Each rotor arm of a crop-spraying drone is a 30 mm tube, gripped at its root between two flat plates. Design the piece that does this; two of them, one above and one below, close on each tube.

Take the tube's axis as datum, and measure along it from the aircraft's centre. The plates' inner faces lie 19 mm above and below the axis. Both have M4 clearance holes at 72 and 104 mm, 19.5 mm to each side. A 4 mm pin at 88 mm comes through the lower plate into the tube's underside and sets the arm's roll and reach.

Full thrust is 150 N, 765 mm from the centre, so a pair must hold 102 N m. There is room from 60 to 125 mm along the tube, and 54 mm across it.

Expect some damp and dust. 4,000 pieces a year.

Upper and lower piece can be the same part if one side passes the closing screws and the other is tapped for them. Turned over, each half then faces its partner correctly.

The section is constant along the tube, so it is a 6061-T6 extrusion, sawn to 42 mm and drilled in a jig. It is 48 mm wide and ends 0.5 mm short of the tube's axis. The pair thus keeps a 1 mm gap and grips before it closes.

On one side, two 4.5 mm holes go through. On the other, M4 threads run 10 mm deep from the joint for the closing screws, and 7.5 mm deep from outside for screws that hold only the plate. The holes leave at least 2.25 mm of metal toward the tube and toward the edge.

A 3.98 mm hole through the crown holds the pin by a press fit. The upper piece has it too, unused, which keeps one part number.

The model, in CadQuery:

```python
"""Root clamp. The tube lies along z, with z = 0 at the pin, 88 mm from the aircraft's centre, and the plate toward +y. One side passes the screws that close the clamp; the other is tapped for them, and from outside for the plate's."""

import cadquery as cq

CLEAR = {3: 3.4, 4: 4.5, 5: 5.5}  # clearance holes for screws
TUBE_D = 30
CLAMP_L = 42
CLAMP_W = 48
CLAMP_H = 19
CLAMP_GAP = 0.5
CLAMP_BOLT, CLAMP_STATIONS, CLAMP_THREAD, PLATE_THREAD = 19.5, (-16, 16), 10, 7.5
DOWEL_HOLE = 3.98


def half_block(wide, gap, high, d, length):
    """Half of a split block round a tube."""
    tube = cq.Workplane("XY").circle(d / 2).extrude(length / 2, both=True)
    return (
        cq.Workplane("XY")
        .center(0, (gap + high) / 2)
        .rect(wide, high - gap)
        .extrude(length / 2, both=True)
        .edges("|Z")
        .fillet(1)
        .cut(tube)
    )


def bores(x, y, stations, d, depth):
    """The room of drilled holes along +y, one at each station along z."""
    return (
        cq.Workplane("XZ", origin=(x, y, 0))
        .pushPoints([(0, z) for z in stations])
        .circle(d / 2)
        .extrude(-depth)
    )


holes = [
    (CLAMP_BOLT, 0, CLEAR[4], CLAMP_H),
    (-CLAMP_BOLT, 0, 3.3, CLAMP_H),
    (-CLAMP_BOLT, CLAMP_GAP, 4, CLAMP_THREAD),
    (-CLAMP_BOLT, CLAMP_H - PLATE_THREAD, 4, PLATE_THREAD),
]  # M4
part = half_block(CLAMP_W, CLAMP_GAP, CLAMP_H, TUBE_D, CLAMP_L)
for x, y, d, depth in holes:
    part = part.cut(bores(x, y, CLAMP_STATIONS, d, depth))
part = part.cut(bores(0, 0, [0], DOWEL_HOLE, CLAMP_H))

result = part
```
